- Closes the hatch over a vehicle's motors and inverters, under a removable load deck.
- Datum: centre of the hatch, top of the 4 mm steel roof.
- Opening: 420 mm fore and aft × 500 mm across, 12 mm corner radius.
- Foam gasket round the opening, 10 mm wide and 3 mm thick, to be squeezed to 2 mm.
- Twelve blind M6 bosses in the roof, four along each side of a rectangle 458 × 538 mm, evenly spaced. Their collars are 14 mm across and stand 2 mm above the roof.
- The deck's underside is 12 mm above the roof. The deck's own posts carry the load.
- Hosed from any side, IP66. Comes off for service by one person.
- 30 a year.

Only 12 mm of height is free, so the lid is flat: 3 mm 5052 sheet, laser cut and powder coated. Resting on the 2 mm collars, its top is at 5 mm. Button heads add 3.3 mm and still leave 3.7 mm under the deck.

The collars stop the lid, so every screw can be tightened fully and the foam is squeezed by exactly a third. With no deck load on it, the sheet only has to press foam between screws at most 180 mm apart.

It measures 474 × 554 mm with 12 mm corners, 27 mm beyond the opening, which covers gasket and collars, but for 0.7 mm of the four corner collars, which shows past the rounded corners and does no harm. The twelve holes are 7 mm, a little wide for M6, because the bosses are welded in and won't sit perfectly.

The model, in CadQuery:

```python
"""Front lid. z = 0 is its underside, 2 mm above the top of the roof."""

import cadquery as cq

CLEAR = {3: 3.4, 4: 4.5, 5: 5.5, 6: 6.6, 8: 9, 10: 11, 12: 13.5, 16: 17.5, 20: 22}  # ISO 273, medium
HATCH = (420, 500)
LID_LAP, LID_SCREW_OUT, LID_T = 27, 19, 3
LID_SCREWS = [(i / 3 * (HATCH[0] / 2 + LID_SCREW_OUT), j / 3 * (HATCH[1] / 2 + LID_SCREW_OUT)) for i in (-3, -1, 1, 3) for j in (-3, -1, 1, 3) if 3 in (abs(i), abs(j))]

lid = (
    cq.Workplane("XY")
    .rect(HATCH[0] + 2 * LID_LAP, HATCH[1] + 2 * LID_LAP)
    .extrude(LID_T)
    .edges("|Z")
    .fillet(12)
    .cut(
        cq.Workplane("XY")
        .pushPoints(LID_SCREWS)
        .circle(CLEAR[6] / 2 + 0.2)
        .extrude(LID_T)
    )
)

result = lid
```
